- This shaft links the handwheel's gear, in front of a machine bed, to the pinion that moves the table's rack inside it.
- Datum: the bed's front face; plus is forward.
- Bearings: two bronze bushes, bore 20, from 0 to -22 and from -195 to -217. The hubs run against their outer ends.
- Gear: bore 17, hub from 0.2 to 36, set screw at 28.
- Pinion: bore 17, hub from -217.2 to -256, set screw at -248.
- Both hubs have keyways for 5 x 5 x 25 keys, on which the set screws press.
- Assembly: the pinion already lies in the bed when the shaft comes in from the front. The keys follow from the two ends.
- Load: 100 N on a 90 mm crank, through 18:62 teeth, gives 31 N m.
- Under power the rack turns it to and fro all shift, up to 133 rpm, in oil. 60 a year.

Two hubs must be driven from outside the bearings, yet the shaft has to pass through both bushes first. That decides its shape.

- **Steps:** the middle is 19.95 mm for the 20 mm bushes, and both ends are 16.98 mm for the hubs. The shoulders stand 217.4 mm apart over bushes that measure 217, which leaves 0.4 mm of end play.
- **Key seats:** 5 mm wide, 3 mm deep and open at the shaft's ends. A fitted key would reach 10.5 mm from the axis and wouldn't pass a bush of 10 mm radius, so the keys are pushed in once the shaft is in place.
- **Strength:** under a key seat a 14 mm circle remains. At 31 N m its shear stress is 16 x 31,000/(π x 14³) = 58 MPa, which C45 bears easily.
- **Making:** bright C45 bar. The ends are turned, the seats milled, and the long middle ground centreless to run in the bushes.

The model, in FreeCAD:

```python
"""Lay shaft."""

import FreeCAD as App
import Part
from FreeCAD import Vector

SHAFT_D = 19.95
LAY_Z = (-256, 36)
PINION_HUB_Z = -217.2
LAY_SEAT, GEAR_HUB_Z = 17, 0.2
HUB_KEY = (-2.5, 2.5, 5.5, 10.5, 0, 25)  # x0, x1, y0, y1, z0, z1
x0, x1, y0, y1, z0, z1 = HUB_KEY
LAY_KEY_SEATS = (LAY_Z[1] - z1 - 3, LAY_Z[1] + 5), (LAY_Z[0] - 5, LAY_Z[0] + z1 + 3)


def turned(diameter, start, end, edge=0.5):
    """A turned piece along z from start to end, with its edges broken."""
    rod = Part.makeCylinder(diameter / 2, end - start, Vector(0, 0, start))
    return rod.makeChamfer(edge, [e for e in rod.Edges if isinstance(e.Curve, Part.Circle)])


def key_seat(start, end):
    """A key seat from start to end along z, with the edges that run along y rounded."""
    block = Part.makeBox(x1 - x0, y1 - y0, end - start, Vector(x0, y0, start))
    return block.makeFillet(x1 - 0.1, [e for e in block.Edges if e.BoundBox.YLength > (y1 - y0) / 2])


shaft = turned(LAY_SEAT - 0.02, *LAY_Z).fuse(turned(SHAFT_D, PINION_HUB_Z, GEAR_HUB_Z)).removeSplitter()
for seat in LAY_KEY_SEATS:
    shaft = shaft.cut(key_seat(*seat))

result = shaft
Part.show(result)
```
